The upper shell of a waterproof RC servo closes the gearbox, holds the upper ends of its axes and bolts to the chassis. Datum: centre of its lower joint face.

- Deck below: 40 x 20.3; lip 37.4 x 17.7 over its ribs, corners cut 5.3, 1.3 high. A gasket round the lip seals against the shell's joint face and reaches 0.75 under its wall. Screws 2 mm at (±17.7, ±7.85) reach z = 5.2.
- Output, x = 9.85: 17 mm wheel up to 5.15; bearing 10 x 3 from 7.75; O-ring 5.8 x 1 above it on a 6 mm shaft. Side load 97 N.
- A 2 mm stop pin circles there at radius 5.9, up to 7.15. Stop it at 90 degrees either side of +x; 71 N.
- 2 mm gear pins: x = -0.95 up to 10.1, gear top 7.85 at its hub, 7.15 at its 14.1 mm wheel; x = -9.95 up to 11.2, gear top 7.65.
- Chassis: opening 41 x 21, 5.1 holes at 49.5 x 10, mounting face below z = 6.
- The horn turns at 13.9. A 13 x 15.8 label goes on top.
- 50,000 a year.

The shell needs stiff bearing seats, tabs and screw threads in one piece, and the volume pays for a mould, so it is PA6-GF30, injection moulded. The mould parts at the tabs' underside, 3.7 mm above the joint, and the walls taper 0.75 degrees both ways from there.

Bosses hang from the ceiling to the height each axis needs. The bearing seat is 9.97 mm, for a light press. Above it a 7.65 mm bore squeezes the O-ring by 17%, and the bearing shuts it in. The gear pins enter blind 2.01 mm seats, so they can't climb out and no hole for them pierces the roof.

Two ribs, 2.6 mm thick and joined to the side walls, meet the stop pin at 90 degrees. The screws form their threads in blind pilots 8 mm deep.

The tabs are 3 mm thick with a 1.1 mm rib, and their holes open to the ends through 2.8 mm throats. A raised roof covers the gear pins, and the label lies in a 0.15 mm recess.

CAD program (build123d, mm):

```python
"""Top case, drawn at its height in the servo: the lower joint face, the brief's z = 0, lies at z = 16 here."""

import math
from typing import NamedTuple
from build123d import *

CASE_L, CASE_W, CORNER_R = 40, 20.3, 1.2
DECK_Z = 13.5
TOP_Z = 16
ROOF_Z = 28.8
DRAFT = 0.75
WALL = 1.3
ROOM_L, ROOM_W = CASE_L - 2 * WALL, CASE_W - 2 * WALL
ROOM_CUT, ROOM_R = 5.3, 1.6  # the room's corners pass inside the screws
LEAD_IN = 0.3
SCREW_X, SCREW_Y = CASE_L / 2 - 2.3, CASE_W / 2 - 2.3
SCREWS = [(i * SCREW_X, j * SCREW_Y) for i in (1, -1) for j in (1, -1)]
SCREW_CLEAR, SCREW_PILOT, PILOT_DEPTH = 2.2, 1.65, 8
CROWN_X, CROWN_Z, CROWN_R = 6, 27.7, 250
SHOULDER_CHAMFER, SEAM, BLEND_R = 0.85, 0.12, 0.2
ROOF_X0, ROOF_X1, ROOF_W, ROOF_FOOT_Z = -13.8, 0.9, 17, 26.2
ROOF_SLOPE, ROOF_SIDE_SLOPE = 56, 11  # degrees from upright
ROOF_BULGE_R, BULGE_BLEND_R = 2.4, 1.5
LABEL_X, LABEL_L, LABEL_W, LABEL_R, LABEL_T = -6.3, 13, 15.8, 0.6, 0.15
RING_D, RING_Z, DOME_D, DOME_TOP_D, DOME_Z = 12.6, 28.1, 9.6, 8.2, 28.6
GROOVE_X, GROOVE_W, GROOVE_PITCH, GROOVE_DEPTH, GROOVE_Z = 1.1, 2.1, 4.2, 0.25, 24.7
GROOVE_KNEE_Y, GROOVE_ENDS_Y, GROOVE_SLANT = 9, (4.9, 6.5, 6.5), 27
TAB_Z, TAB_T, TAB_SPAN, TAB_W, TAB_R = 19.7, 3, 54.2, 18, 0.9
MOUNT_L, MOUNT_W, MOUNT_D, THROAT = 49.5, 10, 5.1, 2.8  # standard servo mounting pattern
TAB_RIB_SPAN, TAB_RIB_W, TAB_RIB_H = 49, 2, 1.1
CEILING_T = 1.2


class Gear(NamedTuple):
    module: float
    teeth: int
    shift: float
    backlash: float  # taken off each tooth
    angle: float = 20

    @property
    def tip_d(self):
        return self.module * (self.teeth + 2 + 2 * self.shift)

    @property
    def root_d(self):
        return self.module * (self.teeth - 2.5 + 2 * self.shift)


def centres(a, b):
    return a.module * (a.teeth + b.teeth) / 2


MOTOR_PINION, FIRST_WHEEL = Gear(0.3, 10, 0.4, 0.03), Gear(0.3, 50, -0.4, 0.03)
THIRD_PINION, OUTPUT_WHEEL = Gear(0.4, 13, 0.3, 0.018), Gear(0.4, 41, -0.3, 0.018)
OUTPUT_X = (CASE_L - CASE_W) / 2
MIDDLE_X = OUTPUT_X - centres(THIRD_PINION, OUTPUT_WHEEL)
MOTOR_X = MIDDLE_X - centres(MOTOR_PINION, FIRST_WHEEL)
PIN_D = 2
PIN_GUIDE = 2.01
PIN_BOSS_D = 3.8
MIDDLE_PIN_Z, MIDDLE_PIN_L, HAT_PIN_Z, HAT_PIN_L = 12.1, 14, 17.2, 10
END_PLAY, GEAR_FLOAT, PIN_ROOM = 0.05, 0.15, 0.6  # under each gear, over each stack, over each pin
GEAR_GAP = 0.5  # between tiers that overlap; 0.25 is left with every float taken up
DECK_FLOOR_Z = DECK_Z + 1.1
NEST_DEPTH = 0.2
FIRST_SPIGOT_H = 1.4
SECOND_WHEEL_H = 1.2
SECOND_SPIGOT_H = 1.75
SECOND_PINION_H = 2.6
THIRD_SPIGOT_H = 2.3
THIRD_WHEEL_H = 1.6
OUTPUT_WHEEL_H, THRUST_PLAY = 3, 0.15  # the output is drawn at the upper end of its play
FIRST_Z = DECK_FLOOR_Z - NEST_DEPTH + END_PLAY
HAT_Z = FIRST_Z + FIRST_SPIGOT_H + GEAR_GAP
THIRD_Z = HAT_Z + SECOND_WHEEL_H + GEAR_GAP
THIRD_PINION_H = OUTPUT_WHEEL_H + GEAR_GAP
THIRD_WHEEL_Z = THIRD_Z + THIRD_PINION_H
HAT_H = THIRD_WHEEL_Z - GEAR_GAP - HAT_Z
SECOND_Z = HAT_Z + HAT_H - SECOND_SPIGOT_H
BEARING_Z = THIRD_WHEEL_Z + THIRD_WHEEL_H + GEAR_GAP + THRUST_PLAY - END_PLAY
HAT_BOSS_Z = SECOND_Z + SECOND_SPIGOT_H + SECOND_PINION_H + GEAR_FLOAT
MIDDLE_BOSS_Z = THIRD_WHEEL_Z + THIRD_SPIGOT_H + GEAR_FLOAT
STOP_RIB_T = 2.6
STOP_RIB_Z = THIRD_WHEEL_Z
BEARING_BORE = 6
BEARING_D = 10
BEARING_H = 3
JOURNAL_D = BEARING_BORE - 0.008
BEARING_SEAT_D = BEARING_D - 0.03
SHAFT_SEAL_BORE = 7.65
SHAFT_SEAL_H = 1.1
UP = (Align.CENTER, Align.CENTER, Align.MIN)


def tan(degrees):
    return math.tan(math.radians(degrees))


def case_outline(z, inset=0):
    with BuildSketch(Plane.XY.offset(z)) as outline:
        RectangleRounded(CASE_L - 2 * inset, CASE_W - 2 * inset, CORNER_R)
    return outline.sketch


def room_corners(grow=0):
    x, y, cut = ROOM_L / 2 + grow, ROOM_W / 2 + grow, ROOM_CUT + grow * (2 - math.sqrt(2))
    half = [(x, cut - y), (x, y - cut), (x - cut, y), (cut - x, y)]
    return half + [(-u, -v) for u, v in half]


def room_outline(z, grow=0):
    """The eight-sided outline of the room, which fits round the deck's lip."""
    with BuildSketch(Plane.XY.offset(z)) as outline:
        Polygon(*room_corners(grow), align=None)
        fillet(outline.vertices(), ROOM_R + grow)
    return outline.sketch


def half_section(*points, x=0):
    """A turned outline of (radius, height) points about the upright axis at x."""
    with BuildSketch(Plane.XZ) as section:
        Polygon(*[(x + r, z) for r, z in points], align=None)
    return section.sketch


def upright(x):
    return Axis((x, 0, 0), (0, 0, 1))


def crown(drop=0):
    """Side view of all that lies under the top case's long arc."""
    ends = [(x, CROWN_Z - drop - (x - CROWN_X) ** 2 / (2 * CROWN_R)) for x in (-CASE_L, CROWN_X, CASE_L)]
    with BuildSketch(Plane.XZ) as side:
        with BuildLine():
            ThreePointArc(*ends)
            Polyline(ends[2], (CASE_L, 0), (-CASE_L, 0), ends[0])
        make_face()
    return side.sketch


def roof_outline(z, inset=0):
    drop = ROOF_Z - z
    x0, x1 = ROOF_X0 - drop * tan(ROOF_SLOPE) + inset, ROOF_X1 + drop * tan(3) - inset
    y = ROOF_W / 2 + drop * tan(ROOF_SIDE_SLOPE) - inset
    half = [(x1, y - 0.3), (x1 - 0.3, y), (x0 + 1.1, y), (x0, y - 0.5)]
    with BuildSketch(Plane.XY.offset(z)) as outline:
        Polygon(*half, *[(u, -v) for u, v in reversed(half)], align=None)
    return outline.sketch


def shoulder(inset=0):
    """The crowned and chamfered body of the top case, widest at the tabs' underside."""
    with BuildPart() as body:
        extrude(case_outline(TAB_Z, inset), ROOF_Z - TAB_Z, taper=DRAFT)
        extrude(crown(inset), CASE_W, both=True, mode=Mode.INTERSECT)
        chamfer(body.faces().sort_by(Axis.Z)[-1].edges(), SHOULDER_CHAMFER)
        extrude(case_outline(TAB_Z, inset), TOP_Z - TAB_Z, taper=DRAFT)
    return body.part


def grooves():
    """Three slanted flutes that run over each shoulder beside the shaft."""
    with BuildPart() as flutes:
        with BuildSketch(Plane.XY.offset(GROOVE_Z)):
            for k, end_y in enumerate(GROOVE_ENDS_Y):
                x = GROOVE_X + k * GROOVE_PITCH
                edge = [(x, CASE_W), (x, GROOVE_KNEE_Y), (x + (GROOVE_KNEE_Y - end_y) * tan(GROOVE_SLANT), end_y)]
                Polygon(*edge, *[(u + GROOVE_W, v) for u, v in reversed(edge)], align=None)
            mirror(about=Plane.XZ)
        extrude(amount=ROOF_Z - GROOVE_Z)
        add(shoulder(GROOVE_DEPTH), mode=Mode.SUBTRACT)
    return flutes.part


def gear_room():
    """The hollow of the top case, less its bosses and stop ribs."""
    ceiling_z = ROOF_Z - LABEL_T - CEILING_T
    with BuildPart() as room:
        extrude(crown(CEILING_T), CASE_W, both=True)
        loft([roof_outline(ROOF_FOOT_Z - CEILING_T, 2), roof_outline(ceiling_z, 2)], ruled=True)
        extrude(room_outline(TOP_Z), ROOF_Z - TOP_Z, taper=DRAFT, mode=Mode.INTERSECT)
        # Bosses for the bearing and the two gear pins
        for x, d, z in ((OUTPUT_X, BEARING_D + 2 * CEILING_T, BEARING_Z),
                        (MIDDLE_X, PIN_BOSS_D + 0.4, MIDDLE_BOSS_Z),
                        (MOTOR_X, PIN_BOSS_D + 0.4, HAT_BOSS_Z)):
            with BuildSketch(Plane.XY.offset(z)), Locations((x, 0)):
                Circle(d / 2)
            extrude(amount=ROOF_Z - z, taper=-DRAFT, mode=Mode.SUBTRACT)
        # The stop pin meets these two ribs
        with BuildSketch(Plane.XY.offset(STOP_RIB_Z)):
            with Locations((OUTPUT_X - PIN_D / 2 - STOP_RIB_T / 2 - 0.02, 0)), GridLocations(0, BEARING_D + 5, 1, 2):
                Rectangle(STOP_RIB_T, 4.8)
        extrude(amount=ROOF_Z - STOP_RIB_Z, taper=-DRAFT, mode=Mode.SUBTRACT)
    return room.part


def roof():
    """The raised roof over the gears, with a bulge over the middle pin."""
    with BuildPart() as raised:
        loft([roof_outline(ROOF_FOOT_Z), roof_outline(ROOF_Z)], ruled=True)
        with BuildSketch(Plane.XY.offset(ROOF_Z)):
            Circle(ROOF_BULGE_R)
        extrude(amount=ROOF_FOOT_Z - ROOF_Z, taper=-3)
        fillet(raised.edges(Select.NEW).filter_by_position(Axis.Z, ROOF_FOOT_Z + 1, ROOF_Z - 1), BULGE_BLEND_R)
        fillet(raised.faces().sort_by(Axis.Z)[-1].edges(), BLEND_R)
    return raised.part


def tabs():
    """Both mounting tabs, with their ribs and open holes."""
    with BuildPart() as plate:
        with BuildSketch(Plane.XY.offset(TAB_Z)):
            RectangleRounded(TAB_SPAN, TAB_W, TAB_R)
        extrude(amount=TAB_T, taper=DRAFT)
        with BuildSketch(Plane.XY.offset(TAB_Z)):
            with GridLocations(MOUNT_L, MOUNT_W, 2, 2):
                Circle(MOUNT_D / 2)
        extrude(amount=TAB_T, taper=-DRAFT, mode=Mode.SUBTRACT)
        fillet(plate.faces().sort_by(Axis.Z)[-1].edges(), BLEND_R)
        with BuildSketch(Plane.XY.offset(TAB_Z)):
            with GridLocations(TAB_SPAN, MOUNT_W, 2, 2):
                Rectangle(MOUNT_D, THROAT)
        extrude(amount=TAB_T, taper=-DRAFT, mode=Mode.SUBTRACT)
        with BuildSketch(Plane.XY.offset(TAB_Z + TAB_T)):
            SlotOverall(TAB_RIB_SPAN, TAB_RIB_W)
        extrude(amount=TAB_RIB_H, taper=3)
        fillet(plate.faces().sort_by(Axis.Z)[-1].edges(), BLEND_R)
    return plate.part


with BuildPart() as case:
    add(shoulder())
    chamfer(case.faces().sort_by(Axis.Z)[0].edges(), SEAM)
    add(grooves(), mode=Mode.SUBTRACT)
    # Roof, with the label's recess
    add(roof())
    with BuildSketch(Plane.XY.offset(ROOF_Z)), Locations((LABEL_X, 0)):
        RectangleRounded(LABEL_L + 0.4, LABEL_W + 0.4, LABEL_R + 0.2)
    extrude(amount=-LABEL_T, mode=Mode.SUBTRACT)
    # Two rings round the shaft
    with BuildSketch(Plane.XZ) as rings, Locations((OUTPUT_X, 0)):
        Polygon((0, ROOF_FOOT_Z), (RING_D / 2 + 0.1, ROOF_FOOT_Z), (RING_D / 2, RING_Z), (DOME_D / 2, RING_Z),
                (DOME_TOP_D / 2 + 0.2, DOME_Z), (0, DOME_Z), align=None)
        fillet(rings.vertices().group_by(Axis.Y)[1].sort_by(Axis.X)[-1], 0.25)
        fillet(rings.vertices().group_by(Axis.Y)[-1].sort_by(Axis.X)[-1], 0.6)
    revolve(axis=upright(OUTPUT_X))
    add(tabs())
    # Inside: room, bearing seat, seal bore, pin seats and screw pilots
    add(gear_room(), mode=Mode.SUBTRACT)
    seat_r, seat_z, seal_z = BEARING_SEAT_D / 2, BEARING_Z + BEARING_H, BEARING_Z + BEARING_H + SHAFT_SEAL_H
    revolve(half_section((0, STOP_RIB_Z), (seat_r + LEAD_IN + 0.03, STOP_RIB_Z), (seat_r + LEAD_IN, BEARING_Z),
                         (seat_r, BEARING_Z + LEAD_IN), (seat_r, seat_z),
                         (SHAFT_SEAL_BORE / 2 + 0.4, seat_z), (SHAFT_SEAL_BORE / 2, seat_z + LEAD_IN), (SHAFT_SEAL_BORE / 2, seal_z),
                         (JOURNAL_D / 2 + 0.1, seal_z), (JOURNAL_D / 2 + 0.1, ROOF_Z), (0, ROOF_Z), x=OUTPUT_X),
            upright(OUTPUT_X), mode=Mode.SUBTRACT)
    for x, z, end in ((MIDDLE_X, MIDDLE_BOSS_Z, MIDDLE_PIN_Z + MIDDLE_PIN_L),
                      (MOTOR_X, HAT_BOSS_Z, HAT_PIN_Z + HAT_PIN_L)):
        with Locations(Location((x, 0, z), (180, 0, 0))):
            CounterSinkHole(PIN_GUIDE / 2, PIN_GUIDE / 2 + LEAD_IN, end - z + PIN_ROOM, 90)
    with BuildSketch(Plane.XY.offset(TOP_Z)), Locations(*SCREWS):
        Circle(SCREW_PILOT / 2 + 0.03)
    extrude(amount=PILOT_DEPTH, taper=0.5, mode=Mode.SUBTRACT)
    with Locations(*[(x, y, TOP_Z) for x, y in SCREWS]):
        Cone(SCREW_CLEAR / 2, SCREW_PILOT / 2 - 0.1, 0.5, align=UP, mode=Mode.SUBTRACT)

result = case.part
```
